Each drawer on our crash cart needs a clear cover for a slip-in paper label, 110 x 25 mm and 0.3 mm thick. Staff change labels without tools, with the drawer in place.

The cover goes on the face of the drawer's grip. That face is 33 mm tall and 3 mm thick, and bows outward with a radius of about 2,820 mm. Take its top edge at mid-width as datum. Two slots go through it, 2.6 mm wide and 8.6 mm tall, centred 58.8 mm to each side and 14.5 mm down, with 10 mm free behind. When the drawer is shut, there is a gap of only 3 mm above the face; over the top drawer comes a fascia that stands out 5 mm further than the face at mid-width. Nothing else may hold the cover. It gets wiped daily and rubbed by sleeves, so keep it thin. Five go on each cart: 15,000 a year.

Clear polycarbonate, injection moulded: it is tough enough for snap legs and lets the label be read.

The cover is 120 x 29 mm and follows the bow of the face. It is 1.5 mm thick over a pocket 0.5 mm deep, so it stands out only 2 mm. The pocket is 115 mm wide and open at the top only; a 2.5 mm rim closes the other three sides and keeps the label from sliding out.

A round notch in the lower edge cuts 9 mm up, well past the rim. A thumb there reaches the label's lower edge and can push it up by 6.5 mm. The label's top starts 1.5 mm below the cover's edge, so 5 mm comes out for fingers to grip. A notch that cut only 5 mm up would let the label rise by 2.5 mm: just 1 mm would come out, too little to grip. The notch leaves a spot of paper bare to the wiping cloth, 16 mm wide and 6.5 mm tall, so the print should keep clear of it.

To change a label, staff first pull the drawer out some 50 mm on its slides. This makes room for fingers above the face, and on the top drawer it brings the label out from under the fascia.

A leg at each end, 8 mm wide, goes through its slot and hooks outward by 0.5 mm behind the 3 mm face, with 0.1 mm of play. The hooks lie just beyond the cover's ends, so the mould can form them without side cores.

Each slot leaves 0.1 mm beside its leg, so the hooks catch 0.4 mm of the face. The legs are too short to bend that far: if the cover stayed flat, they would strain by 1.5 x 1.37 x 0.4 / 3.1² = 8.6%, and polycarbonate takes about 4% once. But the cover bends far more easily than its legs. Pressed in at both ends, not at the middle, it bows outward there by some 3 mm. That turns both hooks in by 0.4 mm and strains the cover by only 0.2%.

The same bow lets the cover off again, and this is its weak spot. With a stiffness of 2,350 MPa and a section of 8.2 mm⁴ (the rim adds nearly what the notch takes away), a pull of 48 x 2,350 x 8.2 x 3 / 120³ = 1.6 N at the middle is enough. A sleeve, a cloth or a thumbnail that gets under the edge could do that. Before the mould is made, a sample must be wiped and rubbed on a drawer. If it comes off, the cover must be 2.5 mm thick over the pocket instead of 1.5 mm: it then takes 4.6 times the pull, some 7 N, but stands out 3 mm.

CAD program (CadQuery, mm):

```python
"""Label window: the clear cover, lying face up.

x = 0, y = 0 is the middle of the grip's top edge, and y points up the drawer.
The grip's face, the brief's datum, is at z = 31 there, not at z = 0.
"""

import cadquery as cq

WALL = 3
FRONT_T = 31
BOW = 16
LABEL_W, LABEL_H, LABEL_T, LABEL_RIM, LEG_W = 120, 29, 1.5, 2.5, 8


def bow(depth):
    """All that lies behind the bowed face."""
    return (
        cq.Workplane("XZ")
        .moveTo(-300, depth - BOW)
        .threePointArc((0, depth), (300, depth - BOW))
        .lineTo(300, -60)
        .lineTo(-300, -60)
        .close()
        .extrude(300, both=True)
    )


def face_at(x):
    """How far the bowed face stands out at x."""
    return FRONT_T - BOW * (x / 300) ** 2


LABEL_EDGE = face_at(LABEL_W / 2)  # the grip's face under the cover's ends

x, catch = LABEL_W / 2, LABEL_EDGE - WALL - 0.1

# pocket for the slip-in label, open at the top only
pocket = (
    cq.Workplane("XY")
    .box(LABEL_W - 2 * LABEL_RIM, 2 * (LABEL_H - LABEL_RIM), 40, centered=(True, True, False))
    .intersect(bow(FRONT_T + 0.5))
)

# thumb notch, 9 mm up: it lets the label rise by 6.5 mm
notch = cq.Workplane("XY").center(0, -LABEL_H + 1).circle(8).extrude(40)

# snap legs
leg = (
    cq.Workplane("XZ", origin=(0, -LABEL_H / 2, 0))
    .polyline([
        (x - 1.4, LABEL_EDGE + 1),
        (x - 1.2, catch - 2),
        (x - 0.3, catch - 2),
        (x + 0.5, catch - 0.4),
        (x + 0.5, catch),
        (x, catch),
        (x, LABEL_EDGE + 1),
    ])
    .close()
    .extrude(LEG_W / 2, both=True)
)

result = (
    cq.Workplane("XY", origin=(0, -LABEL_H / 2, 0))
    .box(LABEL_W, LABEL_H, 40, centered=(True, True, False))
    .intersect(bow(FRONT_T + 0.5 + LABEL_T))
    .cut(bow(FRONT_T))
    .cut(pocket)
    .cut(notch)
    .union(leg)
    .union(leg.mirror("YZ"))
)
```
